The spindle of a motor encoder joins the code disc to the motor shaft without play and must come off again for service. Yearly quantity 3,000; speed up to 2500 rpm. Distances run rearward from the motor shaft's end face.

- Motor shaft: 1:10 taper socket, 9.25 at the mouth, 11 deep, with an M5 thread beyond, down to 21 in a hole drilled 23.4 deep. An M5 × 40 screw, head 8.5, draws the spindle in from behind.
- Bearings: two, bore 10, 5 wide, starting at 4.7 and 11.7, with a 2 mm spacer. They go on from the front; a 10 × 1 circlip keeps them.
- Encoder body: its floor behind the bearings lies at 16.9, and nothing may rub on it.
- Code disc: glass, 40 outside, 12.2 bore, 0.8 thick, front face at 19.9; light passes it from radius 15 outward.
- Ring magnet behind the disc: bore 12.04, 1.5 long.

Taper, bearing seat and disc table must run true to each other. I turn the taper and the seat in one chucking and the table in a collet, from 42CrMo4, since the wall is thin at the taper's small end.

The taper goes 10 mm into the socket and leaves 1 mm free at the bottom, so the cone seats first. Its gauge size is 0.02 over the socket's, and the screw draws it tight.

The bearing seat is 10.005, with a circlip groove in front. Behind it a 12.5 mm collar, 1.2 long, stops the inner ring and holds the table 1 mm off the body's floor. The table is 24 mm across: it supports the glass and stays clear of the light. A 12 mm pilot leaves the disc 0.2 mm, so it can be centred on its track before the glue sets, and it also locates the magnet.

The through bore is 6.2. Its first 8 mm carry an M6 thread, so that an M6 screw can push the taper out. The core of this thread is drilled 5.1, and the model shows it at that size: within M6 limits it could be as small as 4.92, and the M5 screw that passes it can measure 4.98. The M6 screw alone would land on the mouth of the motor shaft's M5 thread and bruise it, so a loose 4 × 14 steel pin goes through the spindle into that hole first. It rests on the bottom, 23.4 deep, stands 1.6 mm out of the socket's floor and takes the push. The pin is a service tool and doesn't stay in the motor: it must come out before the spindle goes back, or it blocks the M5 screw.

The part in build123d (millimetres):

```python
"""Encoder shaft.

Z points rearward from the taper's small end, which lies 10 in front of the motor shaft's end face.
The stations in the program count from the motor's flange face; the shaft's end face is at 193.
"""

from build123d import *

COVER_X = 195.5
SHAFT_END = 193
EDGE = 0.3
ENCODER_BEARING = (10, 19, 5)
SEAT_FIT = 0.01
CIRCLIP = {40: (37.5, 1.75, 4.4), 30: (28.6, 1.5, 3.5), 25: (23.9, 1.2, 3), 10: (9.6, 1, 1.3)}  # DIN 471 groove, thickness, width
CLIP_PLAY = 0.1
TAPER_D = 9.25
TAPER = 1 / 10
TAPER_FIT = 0.02
MOUNT_T = 0.4
MOUNT_STANDOFF = 10
NOSE_L = 9.5
NOSE_LIP = 1.3
ENCODER_X = COVER_X + MOUNT_T + MOUNT_STANDOFF - NOSE_L
SPACER_L = 2
SPINDLE_X, SPINDLE_SEAT_X, SPINDLE_BORE, SPINDLE_COLLAR_D, SPINDLE_COLLAR_L, TABLE_D, TABLE_T, DISC_PILOT_D = 183, 195, 6.2, 12.5, 1.2, 24, 2, 12
PULLER_THREAD = 8  # M6 back-off thread: the M5 screw passes its core, and an M6 screw in it pushes the taper out, against a loose 4 x 14 pin in the motor shaft's M5 hole
PULLER_CORE = 5.1  # the thread is drawn at its core, as drilled for the tap; the M5 screw can measure 4.98
CODE_T = 0.8
RING_MAGNET_T = 1.5
SMALL_BEARINGS_X = [ENCODER_X + NOSE_LIP + k * (ENCODER_BEARING[2] + SPACER_L) for k in range(2)]
CODE_X = SMALL_BEARINGS_X[1] + ENCODER_BEARING[2] + SPINDLE_COLLAR_L + TABLE_T
SPINDLE_END = CODE_X + CODE_T + RING_MAGNET_T


def section(points, rounds=(), radius=2):
    """A half section of (radius, z) points, to revolve about Z; the corners listed in rounds are filleted."""
    with BuildSketch(Plane.XZ) as sketch:
        Polygon(*points, align=None)
        if rounds:
            fillet([sketch.vertices().sort_by_distance((*points[k], 0))[0] for k in rounds], radius)
    return sketch.sketch


def ring(bore, outside, z0, z1, edge=0.0):
    """The half section of a plain ring, its four corners chamfered by edge."""
    a, b = bore / 2, outside / 2
    if not edge:
        return section([(a, z0), (b, z0), (b, z1), (a, z1)])
    return section([(a + edge, z0), (b - edge, z0), (b, z0 + edge), (b, z1 - edge), (b - edge, z1), (a + edge, z1), (a, z1 - edge), (a, z0 + edge)])


SPINDLE_CLIP = (ENCODER_BEARING[0], SMALL_BEARINGS_X[0], -1)


def clip_groove(size, face, side):
    """Root diameter and the two stations of a circlip's groove."""
    root, thick, _ = CIRCLIP[size]
    return root, *sorted((face, face + side * (thick + CLIP_PLAY)))


def spindle_line():
    """The encoder shaft's outline by stations, from its taper to the pilot of the code disc."""
    taper = lambda x: (TAPER_D + TAPER_FIT + TAPER * (x - SHAFT_END)) / 2
    seat, table, collar = (ENCODER_BEARING[0] + SEAT_FIT / 2) / 2, CODE_X - TABLE_T, CODE_X - TABLE_T - SPINDLE_COLLAR_L
    return [(taper(SPINDLE_X) - EDGE, SPINDLE_X), (taper(SPINDLE_X + EDGE), SPINDLE_X + EDGE), (taper(SPINDLE_SEAT_X), SPINDLE_SEAT_X), (seat, SPINDLE_SEAT_X + 2 * EDGE),
            (seat, collar), (SPINDLE_COLLAR_D / 2, collar), (SPINDLE_COLLAR_D / 2, table), (TABLE_D / 2, table), (TABLE_D / 2, CODE_X),
            (DISC_PILOT_D / 2, CODE_X), (DISC_PILOT_D / 2, SPINDLE_END - EDGE), (DISC_PILOT_D / 2 - EDGE, SPINDLE_END)]


line = [(r, x - SPINDLE_X) for r, x in spindle_line()]
root, x0, x1 = clip_groove(*SPINDLE_CLIP)
with BuildPart() as part:
    revolve(section([(SPINDLE_BORE / 2, PULLER_THREAD), (PULLER_CORE / 2, PULLER_THREAD), (PULLER_CORE / 2, 0), *line, (SPINDLE_BORE / 2, line[-1][1])]), Axis.Z)
    revolve(ring(root, TABLE_D, x0 - SPINDLE_X, x1 - SPINDLE_X), Axis.Z, mode=Mode.SUBTRACT)

result = part.part
```
